- Turns the spindle of an exhaust flap when an actuator's rod pulls.
- The spindle, 11.9 mm stainless steel, is permanently joined to it.
- The rod's swivel has a 6 mm pin, parallel to the spindle and 35 mm from it. Between the pin's shoulder and its clip there are 3.25 mm.
- Swings 50°, 25° either side of square to the rod.
- Worst load: 221 N from the rod, 7 Nm at the spindle.
- Works in the open beside a hot turbine housing, with road water.
- Quantity: 40,000 a year.

A flat stamping does this job: 3 mm stainless 304, which needs no coating beside the hot housing and welds to the stainless spindle. The thickness leaves 0.25 mm of freedom on the swivel's pin.

The spindle's hole is 12.1 mm and the pin's 6.2 mm, so both drop in without force. Round the spindle the lever is at least 22 mm wide. The section beside that hole has a modulus of 3 × (22³ - 12.1³) / (12 × 11) = 202 mm³, so 7 Nm bends it with 35 MPa.

On one side of the pin the edge has a 14 mm radius. The outline runs on into a rounded tail beyond the pin. It has no inside corners, which keeps the blanking die simple.

The part in FreeCAD (millimetres):

```python
"""Control lever."""

from math import acos, atan2, cos, degrees, hypot, radians, sin
import FreeCAD as App
import Part
from FreeCAD import Vector


def polar(r, angle):
    return r * cos(radians(angle)), r * sin(radians(angle))


LEVER_T = 3
CONTROL_D = 12  # nominal; the spindle is 0.1 mm thinner and holds the actuator's 7 Nm at red heat
ARM = 35


def on(circle, angle):
    x, y = polar(circle[2], angle)
    return Vector(circle[0] + x, circle[1] + y, 0)


def belt(circles):
    """The outline of a belt that runs anticlockwise round circles (x, y, r)."""
    ways = [
        degrees(atan2(b[1] - a[1], b[0] - a[0]) - acos((a[2] - b[2]) / hypot(b[0] - a[0], b[1] - a[1])))
        for a, b in zip(circles, circles[1:] + circles[:1])
    ]
    edges = []
    for i, circle in enumerate(circles):
        start, end = ways[i - 1], ways[i]
        middle = start + (end - start) % 360 / 2
        following = circles[(i + 1) % len(circles)]
        edges.append(Part.Arc(on(circle, start), on(circle, middle), on(circle, end)).toShape())
        edges.append(Part.LineSegment(on(circle, end), on(following, end)).toShape())
    return Part.Wire(edges)


rim = [(0, 0, 11), (ARM, 0, 14), (56, 14, 7)]

lever = Part.Face(belt(rim)).extrude(Vector(0, 0, LEVER_T))
lever = lever.cut(Part.makeCylinder((CONTROL_D + 0.1) / 2, LEVER_T))
lever = lever.cut(Part.makeCylinder(6.2 / 2, LEVER_T, Vector(ARM, 0, 0)))

result = lever
Part.show(result)
```
